The front arms of a folding drone swing 96 degrees about an upright pin and must be pressed on to a stop at both ends. Two equal face cams do this in each hinge: one fixed in the frame, the other sliding in the arm and pushed down by a spring. Design the cam. Sizes in mm.

- Pin: 4 diameter.
- Frame seat: 8.08 round with two flats 6.98 apart, 2.2 deep. Arm seat: about 8.2 round, flats 7.1 apart.
- Spring: 6.6 outside and 4.8 inside diameter, 35 N with the arm on a stop, rate 10 N/mm, at most 1 further compression.
- Height for both cams, with the arm on a stop: 5.9.
- Torque on each stop: at least 0.06 N·m before friction, even with the play of the seats.
- Greased; worked by hand; outdoor air.
- 2,000,000 a year.

Small ramps, flats and a bore in hard steel, two million times a year, suit metal injection moulding. Stainless 420 resists damp air and can be hardened.

Three lobes put the valleys 120 degrees apart, 24 more than the arm swings. Shared between the ends, the cams stand 12 degrees up a ramp at each stop, so they still push there. Play in the seats uses up only a few of those degrees.

Each ramp rises 1.1 mm in 32 degrees, which gives 35 x 1.1 / 0.559 = 69 N·mm. Crests and valleys are 28 degrees each, so two equal cams mesh. From stop to crest the spring is pressed 0.7 mm further.

The base is 2.2 mm thick and fills the frame's seat. The outside is 8 mm with flats 6.9 mm apart. A third, shallow flat keeps the moulding gate's stub off the seat.

The two flats alone don't stop a cam from going in half a turn out. If one of the pair does, crest stands on crest at both stops and nothing presses the arm there. The third flat shows the way round: with the arm unfolded, the third flats of the two cams must lie on opposite sides of the pin. Each finished hinge must be seen to spring on to both stops.

CAD program (CadQuery, mm):

```python
"""Front cam."""

import math
import cadquery as cq

PIN_D = 4
CAM_D = 8
CAM_FLATS = 6.9
CAM_BASE = 2.2
CAM_LIFT = 1.1
CAM_RAMP = 32
CAM_GATE = 3.65
FRONT_LOBES = 3


def polar(r, angle):
    return r * math.cos(math.radians(angle)), r * math.sin(math.radians(angle))


def cam_lobe(middle, crest, z, inner, outer):
    """A lobe on the track between two diameters: a flat crest of that angle between two ramps."""
    fan = lambda half: [(0, 0), *(polar(CAM_D, angle) for angle in (-half, 0, half))]
    track = cq.Workplane("XY").circle(outer / 2).circle(inner / 2).extrude(2 * z)
    return (
        cq.Workplane("XY", origin=(0, 0, z))
        .polyline(fan(crest / 2 + CAM_RAMP)).close()
        .workplane(offset=CAM_LIFT)
        .polyline(fan(crest / 2)).close()
        .loft(ruled=True, combine=False)
        .intersect(track)
        .rotate((0, 0, 0), (0, 0, 1), middle)
    )


def cam(lobes):
    """lobes: rows of middle, crest, inner and outer diameter. Two flats key it; a third, small one keeps the gate's stub off the seat and shows which way round the cam lies."""
    part = cq.Workplane("XY").circle((CAM_D + 1) / 2).extrude(CAM_BASE)
    for middle, crest, inner, outer in lobes:
        part = part.union(cam_lobe(middle, crest, CAM_BASE, inner, outer))
    flats = (
        cq.Workplane("XY")
        .box(CAM_GATE + CAM_D, CAM_FLATS, 2 * CAM_BASE, centered=(False, True, False))
        .translate((-CAM_GATE, 0, 0))
    )
    envelope = (
        cq.Workplane("XY")
        .circle(CAM_D / 2)
        .circle((PIN_D + 0.1) / 2)
        .extrude(2 * CAM_BASE)
        .intersect(flats)
    )
    return part.intersect(envelope)


def make_front_cam():
    pitch = 360 / FRONT_LOBES
    return cam([(k * pitch, pitch / 2 - CAM_RAMP, PIN_D - 1, CAM_D + 0.5) for k in range(FRONT_LOBES)])


result = make_front_cam()
```
